When users tighten the nuts that hold our glassware, the hub under them turns too. We need a push pin that holds the hub while pressed and springs clear when released.

All distances are radial, from the hub's axis:
- The hub is 38 mm across, with four holes 4.5 mm wide and 4 mm deep.
- A fixed guide has a 4.1 mm bore from 26 to 42 mm, then an 8.2 mm bore out to 58 mm.
- The housing's outside lies at 59 mm.
- A coil spring, 7.2 mm outside and 6 mm inside, stands on the guide's step. At rest it is 13 mm long and pushes with 4 N; it may be shortened by 3 mm.

The hand puts 400 N mm on the hub and the motor up to 500. Someone will press the pin while the hub turns at 280 rpm. Expect solvent vapour and ethanol wipes. We need 3,000 a year.

At rest the pin must clear a turning hub, and a short push must lock it. The tip therefore waits at 20.7 mm, 1.7 mm off the hub. A push of 3 mm takes it 1.3 mm into a hole. There a 5.4 mm shoulder lands on the guide's step, so the tip never strikes the hole's floor. The same diameter centres the spring.

The 8 mm head runs in the 8.2 mm bore and carries the spring. It stands 4 mm out of the housing, and still 1 mm when pressed. A retaining clip in a 3.2 mm groove stops the pin against the guide's inner end.

That groove is the weakest section. The motor's 500 N mm gives 500 / 19 = 26 N at the hole's edge; 4 mm away that bends the groove with 105 N mm, or 33 MPa.

That covers a steady torque only. Pressed at 280 rpm, a pin with a flat tip, 2.5 mm deep in a hole, stops the hub dead. The hub and the motor's rotor, about 95 kg mm² together, then bring 41 N mm of energy. Such a pin's overhang gives way by only 1 mm per 4500 N, so the blow is about 600 N, or 1000 MPa in the groove. With the groove's sharp corners and the flask's share on top, that leaves no safe margin.

The tip is therefore a 90° cone, cut off at 1 mm across so that it doesn't score the hub. The full 4 mm begins at 22.2 mm and stays 0.2 mm outside the hub when pressed, so a hole's edge meets only the cone. A turning hub then throws the pin back instead of stopping against it. The thumb must hold the cone in against the hand's 400 N mm, with up to 400 / 19 = 21 N on top of the spring.

The hub now has only the pin's own 7 g to bring up to its 0.56 m/s, which takes 1.1 N mm. The overhang to the hole's edge gives way by 1 mm per 6700 N, so the blow is about 120 N, or 150 MPa in the groove. Friction and the thumb may double that. Steel of 48 HRC, with a strength of about 1600 MPa, bears it even at the groove's sharp corners.

The cone must also slide out freely. At a friction of 0.3 its outward thrust falls to 0.54 of the side force, and the guide's drag takes 0.53; any drier, and the pin jams in the hole. Cone and guide therefore get PFPE grease at assembly, which ethanol and solvent vapour don't dissolve.

Every feature is round, so the pin is turned from bar. Stainless 420 resists the vapour and can be hardened, here to 48 HRC, against rubbing on the hub.

The part in CadQuery (millimetres):

```python
"""Lock pin."""

import cadquery as cq

# A 90-degree cone at the tip lets a turning hub throw the pin back; grease cone and guide with PFPE
LOCK_PIN = [(0.5, 20.7), (2, 22.2), (2, 25.3), (1.6, 25.3), (1.6, 26), (2, 26), (2, 45), (2.7, 45), (2.7, 55), (4, 55), (4, 62.4), (3.4, 63)]


def turned(side):
    """All that lies between a side profile (r, z) and the axis."""
    profile = [(0, side[0][1]), *side, (0, side[-1][1])]
    return cq.Workplane("XZ").polyline(profile).close().revolve(360, (0, 0), (0, 1))


result = turned(LOCK_PIN)
```
